A robot's carriage runs along a floor rail and tows a plastic energy chain beside it. This part joins the chain's moving end to the carriage. Datum: the top face and rear edge of the carriage's 30 mm steel deck.

- The chain's end bracket sits level, its underside 30 above the deck's top. It is 80 long along the rail, and its foot spans from 67 to 243 beyond the edge.
- The bracket has two holes for M6 screws, 77 and 233 beyond the edge, both 20 to the right of the bracket's middle, seen from the deck. The screws reach 8 below its underside.
- The carriage reverses all day; chain and cables weigh under 20 kg.
- A fitter may step on the outer end: allow 1,000 N.
- Indoors, foam dust. 50 a year.

The bracket's seat is 30 above the deck, so a 30 mm flat bar laid on the deck brings it to height with no packing. The bar is 80 wide, as long as the bracket, and 308 long. Of that, 65 lies on the deck for the weld and 243 stands out under the whole foot.

Stepping on the end is the worst load: 1,000 N × 243 mm at the deck's edge, on a section of 80 × 30²/6 = 12,000 mm³, gives 20 MPa. Mild steel S235 is ample and welds readily to the deck. A folded bracket would save weight that the carriage doesn't notice, and would need more work.

The bar is sawn to length, and two M6 threads 12 deep take the 8 mm of screw. They stay blind. The piece is painted with the carriage after welding.

CAD program (CadQuery, mm):

```python
"""Chain carrier. Tows the energy chain.

X runs along the rail, Y to the rear from the rail's middle, and Z up from the floor: the deck's top is z = 490, its rear edge y = 525.
"""

import math
import cadquery as cq

COARSE = {3: 0.5, 4: 0.7, 5: 0.8, 6: 1, 8: 1.25, 10: 1.5, 12: 1.75, 16: 2, 20: 2.5, 24: 3}
CORE = {3: 2.5, 4: 3.3, 5: 4.2, 6: 5, 8: 6.8, 10: 8.5, 12: 10.2, 16: 14, 20: 17.5, 24: 21}
DRILL_POINT = 118


def pilot_hole(thread, depth):
    """Diameter and full depth of the drill that goes before a tap."""
    return CORE[thread], depth + 2 * COARSE[thread]


def tapped(thread, depth):
    r = thread / 2
    core, end = pilot_hole(thread, depth)
    tip = end + core / 2 / math.tan(math.radians(DRILL_POINT / 2))
    return (
        cq.Workplane("XZ")
        .polyline([(0, 1), (r, 1), (r, -depth), (core / 2, -depth), (core / 2, -end), (0, -tip)])
        .close()
        .revolve(360, (0, 0), (0, 1))
    )


TRAY_FLOOR = 167
TRAY_SHEET = 3
CHAIN_Y = 680
CHAIN_HEIGHT = 80
CHAIN_RADIUS = 175
CHAIN_MOVING, CHAIN_END_LENGTH = -290, 80
CHAIN_LOW = TRAY_FLOOR + TRAY_SHEET + CHAIN_HEIGHT / 2
CHAIN_HIGH = CHAIN_LOW + 2 * CHAIN_RADIUS
CHAIN_SCREWS = [(20, y) for y in (-78, 78)]
CHAIN_FOOT = 88
DECK_TOP = 490
CARRIER_Y, CARRIER_TOP = (460, CHAIN_Y + CHAIN_FOOT), CHAIN_HIGH - CHAIN_HEIGHT / 2

bar = (
    cq.Workplane("XY", origin=(CHAIN_MOVING - CHAIN_END_LENGTH / 2, CARRIER_Y[0], DECK_TOP))
    .box(CHAIN_END_LENGTH, CARRIER_Y[1] - CARRIER_Y[0], CARRIER_TOP - DECK_TOP, centered=False)
)
for x, y in CHAIN_SCREWS:
    bar = bar.cut(tapped(6, 12).translate((CHAIN_MOVING + x, CHAIN_Y + y, CARRIER_TOP)))

result = bar
```
